Grip decides a sumo bout, and this tyre supplies it on a robot of about 360 g with two driven wheels.

- Hub: aluminium, 27 mm across and 21.6 mm long, its outer rim rounded by 1 mm. It has three grooves 2 mm wide and 0.8 mm deep, starting 2.5, 7 and 11.5 mm from its inner end.
- An M4 set screw enters the hub radially, 17 mm from the inner end, and must go in and out with the tyre in place.
- The axle runs 16 mm above a smooth, hard ring.
- In a push, each wheel carries up to 2.2 N and puts up to 35 N mm on the ring before it slips.
- The tyre must not turn or creep on its hub.
- 2,000 a year, for a cheap kit.

With the axle at 16 mm, the tyre is 32 mm across, which leaves 2.5 mm of rubber over the hub. I use silicone, soft enough to grip a smooth ring and easy to wipe clean between rounds.

A loose ring stretched over the hub could turn under 35 N mm, so the tyre is moulded and cured on the primed hub. The bond carries the torque, and the silicone that fills the three grooves locks the tyre sideways.

The tread is plain, because a smooth, dry ring gives a pattern nothing to bite on. It is 20 mm wide, nearly the full hub, and stops 1.1 mm short of the outer end, so the rubber doesn't run over the rounded rim. Both edges have a 0.5 mm radius. A 5 mm hole over the set screw lets the M4 thread pass; it costs a small patch of tread once a turn.

CAD program (CadQuery, mm):

```python
"""Tyre. Axis z, the hub's inner end at z = 0, set screw along +x; its ribs fill the hub's grooves."""

import cadquery as cq

HUB_D = 27
GROOVE_W, GROOVE_DEPTH, GROOVE_AT, GROOVE_PITCH, GROOVES = 2, 0.8, 2.5, 4.5, 3
SET_SCREW_AT = 17
TYRE_D, TYRE_W, TYRE_AT, TYRE_EDGE_R = 32, 20, 0.5, 0.5
KEY_HOLE_D = 5  # way for the set screw through the tread


def groove_places():
    return [GROOVE_AT + k * GROOVE_PITCH for k in range(GROOVES)]


tyre = (
    cq.Workplane("XY", origin=(0, 0, TYRE_AT))
    .circle(TYRE_D / 2)
    .circle(HUB_D / 2)
    .extrude(TYRE_W)
    .edges(cq.selectors.RadiusNthSelector(-1))
    .fillet(TYRE_EDGE_R)
)

for z in groove_places():
    rib = (
        cq.Workplane("XY", origin=(0, 0, z))
        .circle(HUB_D / 2)
        .circle(HUB_D / 2 - GROOVE_DEPTH)
        .extrude(GROOVE_W)
    )
    tyre = tyre.union(rib)

key_hole = cq.Workplane("YZ", origin=(0, 0, SET_SCREW_AT)).circle(KEY_HOLE_D / 2).extrude(TYRE_D)

result = tyre.cut(key_hole)
```
